This pad lies between a clamp's metal jaw and the lacquered back of a banjo or mandolin neck, and spreads up to 100 N without letting metal touch the lacquer. The jaw's hollow seat is 15 mm wide; from the pad's heel end it follows a 19 mm radius for 85°, then runs straight for 9.8 mm to the tip, and it falls away by 2° on each side of its middle. A rib 11 mm wide and 0.35 mm high stands on the seat, from 5° after the heel end to 1.8 mm before the tip; no more than 2 mm of the jaw's opening can be spared for the pad, and 30,000 are needed a year.

Only 2 mm can be spared, so the pad is a thin strip, 1.6 mm thick. It keeps 1.2 mm of rubber over the rib. EPDM of about 60 Shore A cushions the lacquer and stands sweat; whether it stains a given lacquer has to be tested.

The strip is compression-moulded to the seat's own curve, with a 19 mm radius at the back and 17.4 mm at the face. A flat strip bent into the seat would keep trying to straighten and would peel at its ends.

It is 14.4 mm wide, nearly the full seat, and runs right to the jaw's tip. The back follows the seat's 2° slopes. A shallow groove fits over the rib with 0.05 mm of play, which sets the pad's place while the adhesive cures. The edges of the neck face are rounded to 0.4 mm.

CAD program (FreeCAD, mm):

```python
"""Neck pad. The origin is on the jaw's pivot, in the pad's middle plane; x runs toward the tip, y toward the neck and z across the width."""

from math import cos, degrees, radians, sin, tan
import FreeCAD as App
import Part
from FreeCAD import Vector

DRAFT = 2  # degrees by which the jaw's seat falls away, each way from its middle plane
SEAT_CENTRE, SEAT_R = (21.4, 11.5), 19
TIP_RISE = 7
TIP_RUN = 9.8
KEY_W, KEY_H, KEY_ANGLE, KEY_RUN = 11, 0.35, 197, 8  # a rib on the seat that keys the neck pad
NECK_PAD_T, NECK_PAD_ANGLE, PAD_EDGE = 1.6, 192, 0.4
NECK_PAD_W = 14.4
KEY_PLAY = 0.05

TIP_ANGLE = 270 + TIP_RISE  # where the seat's arc runs out into the straight tip


def seat_point(angle, lift=0, run=0, z=0):
    """A point that far above the jaw's hollow seat, and that far on along the tangent."""
    a, r = radians(angle), SEAT_R - lift
    return Vector(
        SEAT_CENTRE[0] + r * cos(a) - run * sin(a),
        SEAT_CENTRE[1] + r * sin(a) + run * cos(a),
        z,
    )


def along_seat(section, angle, run):
    """A section of (lift, z) points, swept from that angle to the tip and straight on."""
    points = [seat_point(TIP_ANGLE, lift, 0, z) for lift, z in section]
    face = Part.Face(Part.makePolygon(points + points[:1]))
    arc = face.revolve(Vector(*SEAT_CENTRE, 0), Vector(0, 0, -1), TIP_ANGLE - angle)
    straight = face.extrude(seat_point(TIP_ANGLE, 0, run) - seat_point(TIP_ANGLE))
    return arc.fuse(straight).removeSplitter()


def key_end(angle, run, out, height):
    """A block that trims an end of the key to its draft; out is the side it lies on, 1 or -1."""
    slope = out * tan(radians(DRAFT))
    low, high = -1, height + 1
    points = [
        seat_point(angle, 2, run + 2 * out, low),
        seat_point(angle, 2, run - low * slope, low),
        seat_point(angle, 2, run - high * slope, high),
        seat_point(angle, 2, run + 2 * out, high),
    ]
    face = Part.Face(Part.makePolygon(points + points[:1]))
    return face.extrude(seat_point(angle, -2) - seat_point(angle, 2))


def key_groove():
    """Half the neck pad's groove for the rib on the jaw's seat, from the middle plane up."""
    start = KEY_ANGLE - degrees(KEY_PLAY / SEAT_R)
    top, bottom, run = KEY_H + KEY_PLAY, -2 * KEY_H, KEY_RUN + KEY_PLAY
    height = KEY_W / 2 + KEY_PLAY
    inset = height * tan(radians(DRAFT))
    section = [
        (top, 0),
        (bottom, 0),
        (bottom + inset, height),
        (top - inset, height),
    ]
    # Swept a little too far each way, then trimmed
    groove = along_seat(section, start - 1, run + 1)
    groove = groove.cut(key_end(start, 0, -1, height))
    return groove.cut(key_end(TIP_ANGLE, run, 1, height))


# The pad's cross-section: lift above the seat, and z
half_w = NECK_PAD_W / 2
fall = half_w * tan(radians(DRAFT))
section = [
    (NECK_PAD_T, -half_w),
    (NECK_PAD_T, half_w),
    (-fall, half_w),  # the back follows the jaw's draft
    (0, 0),
    (-fall, -half_w),
]
pad = along_seat(section, NECK_PAD_ANGLE, TIP_RUN)

# The face's side edges, all along their tangent run, and its two end edges
edge_middles = [
    seat_point(TIP_ANGLE, NECK_PAD_T, TIP_RUN / 2, half_w),
    seat_point(TIP_ANGLE, NECK_PAD_T, TIP_RUN / 2, -half_w),
    seat_point(NECK_PAD_ANGLE, NECK_PAD_T),
    seat_point(TIP_ANGLE, NECK_PAD_T, TIP_RUN),
]
edges = [
    min(pad.Edges, key=lambda edge: edge.CenterOfMass.distanceToPoint(middle))
    for middle in edge_middles
]
pad = pad.makeFillet(PAD_EDGE, edges)

groove = key_groove()
pad = pad.cut([groove, groove.mirror(Vector(0, 0, 0), Vector(0, 0, 1))])

result = pad
Part.show(result)
```
